- The loose half of a split ring gear. Springs turn it against the fixed half, to take the backlash out of a robot's torch-twist axis.
- Fixed half (datum: its upper face): module 1, 75 teeth, shift −0.2, with a ground neck 45 mm across.
- It carries three shoulder screws, 4 mm in diameter and 4 high, on a 64 circle, with 3 mm pin holes midway between them.
- Six springs, 5 mm outside, 14.6 long free and 12 fitted at 59 N, lie along a 28.5 mm radius, half sunk in the fixed half.
- The pinion has 15 teeth and enters from above at assembly.
- The wrist's roof is 7 mm above the datum.
- Up to 105 rpm in grease; rated torque 9 N m.
- 400 a year.

Six springs give 6 × 59 N × 0.0285 m = 10 N m, just above the rated 9, so both flanks of the pinion stay held in normal work.

The gear is a ring 3.95 thick, which leaves it 0.05 to slide under the 4 mm shoulders. The springs' upper halves lie in pockets 2.6 deep, 6.8 wide and 16 long, so that the fitter can lay the gear on loose springs and then wind it up. Laid on them, it stands about 2.6 / 28.5 rad = 5.2° back, so its pockets cross those of the fixed half, and the springs' ends lie 7.3 × sin 5.2° = 0.67 to the side. A pocket 5.2 wide would leave them only 0.1 there; 6.8 leaves 0.9. A spring that lies askew also takes up 14.6 × cos 5.2° + 5 × sin 5.2° = 15.0 of the length. The pockets have their extra length at the end that the fitted spring doesn't bear on, and the fixed half, whose pockets are 5.2 wide, still guides the springs.

The fixed half's pockets are 14.6 long, and their corners, rounded to 1, stop the edge of a free spring 1 − √(1 − 0.9²) = 0.56 short. Its designer is asked to make them 15.3 long, also at the end that the fitted spring doesn't bear on.

Holes of 4.5 round the 4 mm shoulders let it turn 0.25 either way, about twice what the mesh takes up, and stop it from unwinding when it is out of mesh. Three reamed 3 mm holes take a pin spanner and a locking pin.

It is 42CrMo4, turned, pocketed and hobbed, with hardened teeth and a ground bore. The upper tooth ends are chamfered 0.8, because they meet the pinion first.

The part in CadQuery (millimetres):

```python
"""Scissor gear. Its axis is z, which points up to the wrist's roof; the fixed half's upper face is at z = -61."""

import math
import cadquery as cq

MODULE, TEETH, SHIFT, BACKLASH = 1, 75, -0.2, 0.06
TIP = MODULE * (TEETH / 2 + 1 + SHIFT)
J6_BEARING_TOP = -68
TOP_SEAL = (45, 52, 4)
TOOTH_LEAD = 0.8
SCISSOR_Z = J6_BEARING_TOP + 7
SCISSOR_T = 4
SPRING_COUNT, SCISSOR_R = 6, 28.5
SCISSOR_COUNT, SCISSOR_PCD = 3, 64  # of the shoulder screws, and of the pin holes between them
GEAR_SPRING = {"wire": 1, "outer": 5, "active_coils": 7, "free_length": 14.6, "fitted_length": 12}  # 59 N


def flank():
    """Points (radius, half angle) up one involute flank, from root to tip."""
    pitch, pressure = MODULE * TEETH / 2, math.radians(20)
    base, root = pitch * math.cos(pressure), pitch - MODULE * (1.25 - SHIFT)
    half = (math.pi * MODULE / 2 + 2 * SHIFT * MODULE * math.tan(pressure) - BACKLASH) / (2 * pitch) + math.tan(pressure) - pressure
    return [(r, half - math.tan(math.acos(base / r)) + math.acos(base / r)) for r in (root, root + 0.4 * (TIP - root), TIP)]


def toothed(z):
    """The outline of a spur gear, with a tooth on +x."""
    rise, step = flank(), math.tau / TEETH
    outline = cq.Workplane("XY", origin=(0, 0, z))
    for k in range(TEETH):
        up, down = ([(r * math.cos(k * step + way * a), r * math.sin(k * step + way * a)) for r, a in rise] for way in (-1, 1))
        outline = outline.lineTo(*up[0]) if k else outline.moveTo(*up[0])
        outline = outline.threePointArc(up[1], up[2]).lineTo(*down[2]).threePointArc(down[1], down[0])
    return outline.close()


SCISSOR_HOLE_D = 4.5  # they let it give, and keep it wound up when it is out of mesh
SCISSOR_PIN_D = 3
POCKET_W, POCKET_L = GEAR_SPRING["outer"] + 1.8, GEAR_SPRING["free_length"] + 1.4  # room for a free spring, which lies askew until the gear is wound up
POCKET_DEPTH, POCKET_CUTTER = GEAR_SPRING["outer"] / 2 + 0.1, 2
SCISSOR_BORE, SCISSOR_TOP = TOP_SEAL[0] + 0.06, SCISSOR_Z + SCISSOR_T - 0.05
CHAMFER = 0.3


def scissor_blank():
    """The turned blank; its outer chamfers run on 1 mm past the tips of the teeth."""
    bore = SCISSOR_BORE / 2
    return (
        cq.Workplane("XZ")
        .polyline([
            (bore, SCISSOR_Z + CHAMFER),
            (bore + CHAMFER, SCISSOR_Z),
            (TIP - CHAMFER, SCISSOR_Z),
            (TIP + 1, SCISSOR_Z + CHAMFER + 1),
            (TIP + 1, SCISSOR_TOP - TOOTH_LEAD - 1),
            (TIP - TOOTH_LEAD, SCISSOR_TOP),
            (bore + CHAMFER, SCISSOR_TOP),
            (bore, SCISSOR_TOP - CHAMFER),
        ])
        .close()
        .revolve(360, (0, 0, 0), (0, 1, 0))
    )


def spring_pocket():
    """Half a spring lies in each half of the gear, here in a pocket that lets it lie askew: the pocket, and the cross cut that squares the end that it bears on."""
    end, r = GEAR_SPRING["fitted_length"] / 2, POCKET_CUTTER / 2
    return [
        cq.Workplane("XY", origin=(SCISSOR_R, end - length / 2, SCISSOR_Z))
        .rect(width, length)
        .extrude(POCKET_DEPTH)
        .edges("|Z")
        .fillet(r)
        for width, length in ((POCKET_W, POCKET_L), (POCKET_W + 2 * r, POCKET_CUTTER + 0.2))
    ]


gear = toothed(SCISSOR_Z - 1).extrude(SCISSOR_T + 1).intersect(scissor_blank())

for pocket in spring_pocket():
    for k in range(SPRING_COUNT):
        gear = gear.cut(pocket.rotate((0, 0, 0), (0, 0, 1), 30 + 360 * k / SPRING_COUNT))

gear = (
    gear
    .polarArray(SCISSOR_PCD / 2, 60, 360, SCISSOR_COUNT)
    .circle(SCISSOR_HOLE_D / 2)
    .cutThruAll()
    .polarArray(SCISSOR_PCD / 2, 0, 360, SCISSOR_COUNT)
    .circle(SCISSOR_PIN_D / 2)
    .cutThruAll()
)

result = gear
```
